An oil-filled transformer tank has thin corrugated side walls. Above them a plain band carries the flat rim to which the cover is bolted. Two equal pieces make up that band; design one.

- The band's outside follows the walls: 640 x 390 mm, corners of 16 mm radius.
- The walls are 1.5 mm sheet, 470 mm high, with their outer faces on that outline. Their top edges are welded to the band.
- The rim, 8 mm thick, is welded on 49 mm above the walls' top edges.
- Pressure inside goes from 0.35 bar over to 0.36 bar under the air outside. The band must hold the walls' upper edges in line.
- All seams are oil-tight. Outdoors, -25 to +40 °C.
- 1,000 a year.

The walls hand half their pressure load to this band: 0.035 N/mm² x 235 mm = 8.2 N for each millimetre of edge. The band passes it up to the rim like a short cantilever 49 mm long. With the pressure on the band itself that is about 440 N mm per millimetre, or 74 MPa in 6 mm plate. In 4 mm it would be about 166 MPa, with over three times the bending, so I take 6 mm.

S235 welds well to both neighbours. A laser-cut strip 49 mm wide is folded twice to a U, which needs no tool of its own. The bends are 16 mm outside and 10 mm inside, so the faces run on flush from the walls.

Each piece has one long side and half of each end. The two are therefore alike, and their butt seams lie in the middle of the straight ends, clear of the bends.

The model, in OpenSCAD:

```openscad
// Collar half.

$fn = 96;

TANK_L = 640;
TANK_W = 390;
CORNER_R = 16;
COLLAR_H = 49;
COLLAR_T = 6;  // stiff enough to hold the fin walls' upper edge
BOTH = [-1, 1];
height = COLLAR_H;
t = COLLAR_T;
radius = CORNER_R;
seam = TANK_W / 2;

module rounded_rectangle(length, width, r) {
    offset(r = r)
        square([length - 2 * r, width - 2 * r], center = true);
}

linear_extrude(height = height)
    difference() {
        rounded_rectangle(TANK_L, TANK_W, radius);
        rounded_rectangle(TANK_L - 2 * t, TANK_W - 2 * t, radius - t);
        for (s = BOTH)
            translate([s * TANK_L / 2 - TANK_L / 2, s * (seam - TANK_W / 2)])
                square([TANK_L, TANK_W]);
    }
```
